The worn foam of a vacuum gripper is changed together with the plate that it is stuck to. Design that plate.

- Foam below: 440 x 320 mm, with oval cells 10 mm wide and 20 mm long. Nine rows 32 mm apart hold alternately 25 and 24 cells at 16.5 mm pitch, centred.
- Above: a sponge gasket with 11 mm holes at the cells. It pushes back with about 14 kPa and is squeezed by 1.3 mm at the studs; some squeeze must remain everywhere.
- Four studs at (±140, ±80) stand on top, each held by an M4 countersunk screw from the foam's side. Nothing may stand proud under the foam.
- The load pulls down with 430 N.
- It is lifted by hand, in carton dust.
- 100 a year.

Stiffness sets the thickness. Pushed by the gasket, with vacuum and load on it, and held at four points, a 4 mm aluminium plate bows by an estimated 0.8 mm at the worst cell, which leaves 0.5 of the 1.3 mm of squeeze; the seal is to be tested. At 3 mm its stiffness falls to (3/4)³ = 42%. The gasket eases as the plate bows, so the bow would not grow in proportion, but it would eat into that 0.5 mm, of which scatter in the parts can already take 0.2.

I use 5052 sheet, laser cut, then countersunk. It stays flat, so no bending is needed. The laser leaves sharp edges, which won't do for a plate that is lifted by hand: all edges are deburred, and those of the outline are broken by 0.5 mm on both faces. That takes 0.5 of the 17 mm of rim that the foam is glued to beside the end cells.

The air holes are round, 9 mm, one at the middle of each cell. They lie inside the foam's 10 mm width and leave 7.5 mm of metal in a row; ovals like the foam's would cost stiffness. The countersinks are about 2.2 mm deep, so the M4 heads lie flush and the foam sticks flat over them. The foam's corners and the plate's share a 2 mm radius.

The part in FreeCAD (millimetres):

```python
"""Carrier."""

import FreeCAD as App
import Part
from FreeCAD import Vector

LENGTH, WIDTH = 440, 320
CELL_PITCH, ROW_PITCH = 16.5, 32
ROWS, ROW_CELLS = 9, 25
CARRIER_T, CARRIER_HOLE = 4, 9
PAD_R = 2  # corners of foam and carrier
BREAK = 0.5  # on the outline's edges, for the hands; all other edges are deburred
STUD_X, STUD_Y = 140, 80
CLEAR = {3: 3.4, 4: 4.5, 5: 5.5, 6: 6.6}
FLAT_HEAD = 2.24  # ISO 10642 head, in thread diameters
QUADRANTS = [(1, 1), (-1, 1), (-1, -1), (1, -1)]
CELL_ROWS = [((row - (ROWS - 1) / 2) * ROW_PITCH, ROW_CELLS - row % 2) for row in range(ROWS)]
CELLS = [((k - (count - 1) / 2) * CELL_PITCH, y) for y, count in CELL_ROWS for k in range(count)]
STUDS = [(sx * STUD_X, sy * STUD_Y) for sx, sy in QUADRANTS]


def countersunk(size, depth):
    """Cutter for a 90 degree countersunk hole, head at z = 0, going up."""
    r = CLEAR[size] / 2
    head_r = FLAT_HEAD * size / 2
    profile = Part.makePolygon([
        Vector(0, 0, 0),
        Vector(head_r, 0, 0),
        Vector(r, 0, head_r - r),
        Vector(r, 0, depth),
        Vector(0, 0, depth),
        Vector(0, 0, 0),
    ])
    return Part.Face(profile).revolve(Vector(0, 0, 0), Vector(0, 0, 1), 360)


carrier = Part.makeBox(LENGTH, WIDTH, CARRIER_T, Vector(-LENGTH / 2, -WIDTH / 2, 0))
corners = [e for e in carrier.Edges if abs(e.CenterOfMass.z - CARRIER_T / 2) < 0.01]
carrier = carrier.makeFillet(PAD_R, corners)
outline = [e for e in carrier.Edges if abs(e.CenterOfMass.z - CARRIER_T / 2) > 1]
carrier = carrier.makeChamfer(BREAK, outline)

holes = [Part.makeCylinder(CARRIER_HOLE / 2, CARRIER_T, Vector(x, y, 0)) for x, y in CELLS]
stud_hole = countersunk(4, CARRIER_T)
holes += [stud_hole.translated(Vector(x, y, 0)) for x, y in STUDS]

result = carrier.cut(holes)
Part.show(result)
```
